We need the straight member of a drone's arm, between its folding joint and its rotor drive. Measure from the member's inner end, along the arm.

The inner end is bonded into a 30.1 mm socket that is 37 mm deep. Four M3 screws also pass through this socket 14 mm from the end, at 35, 145, 215 and 325 degrees from the horizontal. The drive grips the arm from 186 to 232 mm in a 30 mm split clamp. An M4 set screw in the clamp, 208 mm out, points up from below and must stop the drive from turning on the arm.

The rotor's axis is at 270 mm, and it lifts with 80 N at most. Motor leads run inside, coiled to 24 mm across. Weight matters, but so does cost. Rain reaches the part. Quantity: 200 a year.

Socket and clamp ask for a round 30 mm outside, and the leads for at least 24 mm inside. Drawn 6061 tube of 30 x 1.5 mm has a 27 mm bore and only needs sawing to 232 mm, drilling and anodising.

At the socket's mouth the rotor bends it with 80 N x 233 mm = 18.6 N m. The section modulus is 912 mm3, so the stress is 20 MPa. Even the whole moment at the screw holes, tripled for their edges, stays near 75 MPa, far below yield.

The tube weighs 84 g. Carbon would save about 34 g at a higher price, so I stay with aluminium.

Four 3.1 mm holes pass the joint's screws. One 4.1 mm hole in the underside, at 208 mm, takes the set screw. All are drilled in one jig, which keeps the rotor upright.

CAD program (CadQuery, mm):

```python
"""Arm tube."""

import math
import cadquery as cq

FAIRING_SCREW = 260
ROTOR = 516
TUBE_D, TUBE_WALL, TUBE_START, TUBE_END = 30, 1.5, 246, 478
SCREW_ANGLES = (35, 145, 215, 325)
CLAMP_KEY = -62  # a set screw reaches into the tube and keeps the thrust upright


def polar(radius, angle):
    return radius * math.cos(math.radians(angle)), radius * math.sin(math.radians(angle))


tube = (
    cq.Workplane("YZ")
    .circle(TUBE_D / 2)
    .circle(TUBE_D / 2 - TUBE_WALL)
    .extrude(TUBE_END - TUBE_START)
)

for angle in SCREW_ANGLES:
    plane = cq.Plane(
        origin=(FAIRING_SCREW - TUBE_START, *polar(10, angle)),
        xDir=(1, 0, 0),
        normal=(0, *polar(1, angle)),
    )
    tube = tube.cut(cq.Workplane(plane).circle(3.1 / 2).extrude(TUBE_D - 10))

tube = tube.cut(
    cq.Workplane("XY")
    .center(ROTOR + CLAMP_KEY - TUBE_START, 0)
    .circle(4.1 / 2)
    .extrude(-TUBE_D)
)

result = tube
```
